In a relay tester a small air cylinder lifts four spring probes against a module, and this part holds the probes on the cylinder's 32 x 28 mm top plate. From the plate's centre the probes stand at ±5 and ±6.5 mm; the plate has M3 threads at ±11.5 mm on the first axis, a 3 mm pin hole at (-11.5, -8.5) and a slot for a 3 mm pin at (11.5, 8.5). Each probe has a 2.06 mm press-fit body, a collar whose underside must sit 9 mm above the plate, and a solder tail reaching 7 mm below that collar, and pushes back with 0.4 N; a 4 mm cable with four cores must get to the tails, nothing may short to the metal plate, and eight are needed a year.

The probes need an insulating holder that grips them, so the block is acetal, milled to 32 x 26 x 9 mm. Its top face sets the collars at the required height.

A channel 15 mm wide and 4.5 mm high runs through the underside. It takes the 4 mm cable, and all four tails end in it 2 mm clear of the plate. The remaining 4.5 mm of acetal is reamed to 2 mm at each probe, so the 2.06 mm bodies press in. The collars, not the press fit, carry the 0.4 N.

Solid ribs 8.5 mm wide stay on both sides of the channel. They hold the counterbored M3 screws and two 3 mm dowels. The dowels press into the block and slip into the plate's hole and slot, so a block can be changed without setting the probes again.

Without its eight holes the block could hold neither probes, screws nor dowels. They are placed from the plate's centre and go right through: four reamed to 2 mm at (±5, ±6.5); two of 3.4 mm at (±11.5, 0), counterbored 6.5 mm wide and 3.5 mm deep from the top; and two reamed to 2.98 mm at (-11.5, -8.5) and (11.5, 8.5) for the dowels.

The part in CadQuery (millimetres):

```python
"""Probe block: it holds four spring probes on the cylinder's top plate."""

import cadquery as cq

HEAD_T = 9
WIRE_WAY_W = 15
WIRE_WAY_H = 4.5

part = (
    cq.Workplane("XY")
    .box(32, 26, HEAD_T, centered=(True, True, False))
    .edges("|Z")
    .fillet(2)
)
part = part.cut(
    cq.Workplane("XY").box(WIRE_WAY_W, 26, WIRE_WAY_H, centered=(True, True, False))
)

result = (
    part.copyWorkplane(cq.Workplane("XY", origin=(0, 0, HEAD_T)))
    .rarray(10, 13, 2, 2)
    .hole(2)  # the probes press in here
    .copyWorkplane(cq.Workplane("XY", origin=(0, 0, HEAD_T)))
    .pushPoints([(-11.5, 0), (11.5, 0)])
    .cboreHole(3.4, 6.5, 3.5)  # M3 screws
    .copyWorkplane(cq.Workplane("XY", origin=(0, 0, HEAD_T)))
    .pushPoints([(-11.5, -8.5), (11.5, 8.5)])
    .hole(2.98)  # the 3 mm dowels press in here
)
```
